- One of two identical discs that grip a thin diamond blade, one on each side.
- Blade: 101.6 mm across, 0.35 thick, bore 12.7. At least 25 mm of its radius must stay free.
- Arbor, measured from its collar's face: seat of 12.68 mm for 8.8 mm, then a short cone down to an M12 thread; 21 mm in all. Collar 22 mm across.
- Nut: 18 mm across flats, 6 high, on the same arbor.
- Torque to pass on: 0.7 N m at most, at 3,000 rpm.
- The blade must run flat, without wobble.
- Water and abrasive grit.
- 100 a year.

A 0.35 mm blade takes the shape of whatever grips it, so the gripping face matters most. I relieve the middle by 0.5 mm, and only a ring from 34 to 42 mm touches the blade. A flat ring near the edge holds it straighter than a full face that might bear at the centre.

At 42 mm the flange leaves 29.8 mm of a new blade's radius free. The hub sets the clamping: with friction of 0.1 at 8.7 mm radius on the collar and 7.5 mm under the nut, 0.7 N m needs 0.7 / (0.1 × 0.0162) = 430 N, which the nut gives easily.

Each flange is 6 mm thick at the hub, so two of them, blade and nut take 18.4 of the arbor's 21 mm. The back slopes from the rim, 3 mm thick, to a 24 mm hub face that covers the collar. It is turned from 303 stainless, and the gripping ring is ground.

The model, in OpenSCAD:

```openscad
// Blade flange. Relieved, so that only its rim presses on the blade at z = 0.

$fn = 96;

ARBOR_COLLAR = [22, 3];
BLADE_BORE = 12.7;
FLANGE_D = 42;
FLANGE_T = 6;
FLANGE_RIM = 3;
RELIEF = 0.5;
BORE_CHAMFER = 0.3;

// Revolves an outline of [diameter, z] about z.
module turned(corners) {
    rotate_extrude()
        polygon([for (c = corners) [c[0] / 2, c[1]]]);
}

turned([
    [FLANGE_D, 0],
    [FLANGE_D, FLANGE_RIM],
    [ARBOR_COLLAR[0] + 2, FLANGE_T],
    [BLADE_BORE + 2 * BORE_CHAMFER, FLANGE_T],
    [BLADE_BORE, FLANGE_T - BORE_CHAMFER],
    [BLADE_BORE, RELIEF],
    [FLANGE_D - 9, RELIEF],
    [FLANGE_D - 8, 0]
]);
```
